With the door of a distribution board open, this inner cover keeps fingers off live parts (IP20, no gap passing a 12.5 mm ball) while breakers stay in reach; one person lifts it out, and 1,200 a year are needed without press tools. From the middle of its underside, it fills an opening 656 x 462 mm whose rim is 16.5 mm up, rests on end ledges flat from x = ±304 to ±326.5, and takes M6 screws at (±315, ±128), with the door 34 mm up. Through it pass two breaker rows of 179.8 x 45 mm at (-146, ±120) and a 51 x 24 mm handle surround at (87, 0); a 7 mm trip button at (67, -43) ends 1 mm below the underside and is pressed through the cover; at the side y = -231 a keeper 105 mm long stands 1.5 mm into the opening from 14.5 mm up, and a latch cam sweeps 11 mm up, within 31 mm of the middle.

One sheet of 1.5 mm DC01, laser cut, folded on the brake and powder coated, covers the whole opening. It measures 652 x 458 mm, so it drops in with 2 mm all round and 0.5 mm at the keeper, and each end lies on 22 mm of ledge.

Only the ends are carried, 608 mm apart. Both long edges are therefore turned up 16.5 mm, flush with the rim; they stiffen the span and close the sides. For the cam, one edge is lowered to 9.5 mm over a length of 76. That leaves 1.5 mm under the cam and a 5 mm gap below the keeper, the largest round the cover.

The row windows are 182 x 47 mm and the handle window 53 x 26, about 1 mm clear on each side. The button gets a 10 mm hole. Screw holes of 8 mm give the M6 screws 1 mm of float each way.

At one end a folded grip, 150 mm long and 19 mm high, leaves 16 mm underneath for fingertips.

The model, in FreeCAD:

```python
"""Dead front. Inner cover with upturned long edges and a lifting grip. Origin: middle of the underside."""

import math

import FreeCAD as App
import Part
from FreeCAD import Vector

BOX_D = 120
SHEET, BEND_R = 1.5, 1.5  # box, door and dead front
FOLD = SHEET + BEND_R  # outside radius of their bends
RELIEF = 1.5
FRONT_L, FRONT_W, FRONT_RECESS = 652, 458, 15  # its ends lie on the flat of the ledges, clear of their bends
FRONT_Z = BOX_D - FRONT_RECESS - SHEET  # its underside
FRONT_SCREW_X, FRONT_SCREW_Y, FRONT_HOLE = 315, 128, 8
GRIP_L, GRIP_H, GRIP_RETURN = 150, 19, 11
CAM_NOTCH, CAM_CLEAR = 76, 1.5  # the upturned edge is lowered just enough for the cam
WINDOW_PLAY = 1
MAIN_WINDOW, TEST_HOLE = (53, 26), 10
DOOR_D = 19
CAM_DEPTH = 21.5
CAM_T = 3
NOTCH_Z = BOX_D + DOOR_D - CAM_DEPTH - CAM_T - CAM_CLEAR
WAYS = 10
POLE = 18
ROW_X, ROW_Y = -146, 120
NOSE_W = 45
MAIN_X = 87
BUTTON_AT = (-20, -43)
SIDES = (-1, 1)


def rounded(corners):
    """Face with square corners, each given as (point, radius); radius 0 leaves it sharp."""
    edges = []
    for i, (point, radius) in enumerate(corners):
        following, next_radius = corners[(i + 1) % len(corners)]
        a = (corners[i - 1][0] - point).normalize()
        b = (following - point).normalize()
        if radius:
            middle = point + (a + b) * (radius * (1 - math.sqrt(0.5)))
            edges.append(Part.Arc(point + a * radius, middle, point + b * radius).toShape())
        edges.append(Part.LineSegment(point + b * radius, following - b * next_radius).toShape())
    return Part.Face(Part.Wire(edges))


def folded(path, axis, thick=SHEET, radius=BEND_R):
    """Section, square to the axis, of a bent strip whose middle runs through the path; radius is the inside one."""
    ways = [(b - a).normalize() for a, b in zip(path, path[1:])]
    left, right = [], []
    for point, a, b in zip(path, [ways[0], *ways], [*ways, ways[-1]]):
        mitre = axis.cross(a + b) * (thick / 2 / (1 + a.dot(b)))
        turn = a.cross(b).dot(axis)
        left.append((point + mitre, radius + thick * (turn < 0) if turn else 0))
        right.append((point - mitre, radius + thick * (turn > 0) if turn else 0))
    return rounded(right + left[::-1])


def grid(pitch, centre=(0, 0)):
    """The four corners of a rectangular hole pattern."""
    return [(centre[0] + i * pitch[0] / 2, centre[1] + j * pitch[1] / 2) for i in SIDES for j in SIDES]


def window(length, width, radius, x, y):
    """Cutter for a rounded window centred on x, y."""
    corners = [(-1, -1), (1, -1), (1, 1), (-1, 1)]
    face = rounded([(Vector(x + i * length / 2, y + j * width / 2, 0), radius) for i, j in corners])
    return face.extrude(Vector(0, 0, top))


FRONT_SCREWS = grid((2 * FRONT_SCREW_X, 2 * FRONT_SCREW_Y))

mid, top = SHEET / 2, BOX_D - FRONT_Z
edge_x, edge_y = FRONT_L / 2 - mid, FRONT_W / 2 - mid

tray = [(-edge_y, top), (-edge_y, mid), (edge_y, mid), (edge_y, top)]
front = folded([Vector(-FRONT_L / 2, y, z) for y, z in tray], Vector(1, 0, 0)).extrude(Vector(FRONT_L, 0, 0))

gap_l, gap_w = 2 * (FOLD + mid), GRIP_L + 2 * RELIEF
front = front.cut(Part.makeBox(gap_l, gap_w, top, Vector(FRONT_L / 2 - gap_l / 2, -gap_w / 2, 0)))

grip = [(0, mid), (edge_x, mid), (edge_x, GRIP_H - mid), (FRONT_L / 2 - GRIP_RETURN, GRIP_H - mid)]
strip = folded([Vector(x, -GRIP_L / 2, z) for x, z in grip], Vector(0, 1, 0)).extrude(Vector(0, GRIP_L, 0))
front = front.fuse(strip).removeSplitter()

low = NOTCH_Z - FRONT_Z
notch = [(-CAM_NOTCH / 2, low), (-CAM_NOTCH / 2, low + top), (CAM_NOTCH / 2, low + top), (CAM_NOTCH / 2, low)]
cuts = [rounded([(Vector(x, -edge_y - SHEET, z), mid) for x, z in notch]).extrude(Vector(0, 2 * SHEET, 0))]

for s in SIDES:
    cuts.append(window(WAYS * POLE + 2 * WINDOW_PLAY, NOSE_W + 2 * WINDOW_PLAY, mid, ROW_X, s * ROW_Y))
cuts.append(window(*MAIN_WINDOW, mid, MAIN_X, 0))
cuts.append(Part.makeCylinder(TEST_HOLE / 2, top, Vector(MAIN_X + BUTTON_AT[0], BUTTON_AT[1], 0)))
for x, y in FRONT_SCREWS:
    cuts.append(Part.makeCylinder(FRONT_HOLE / 2, top, Vector(x, y, 0)))

result = front.cut(cuts).removeSplitter()
Part.show(result)
```
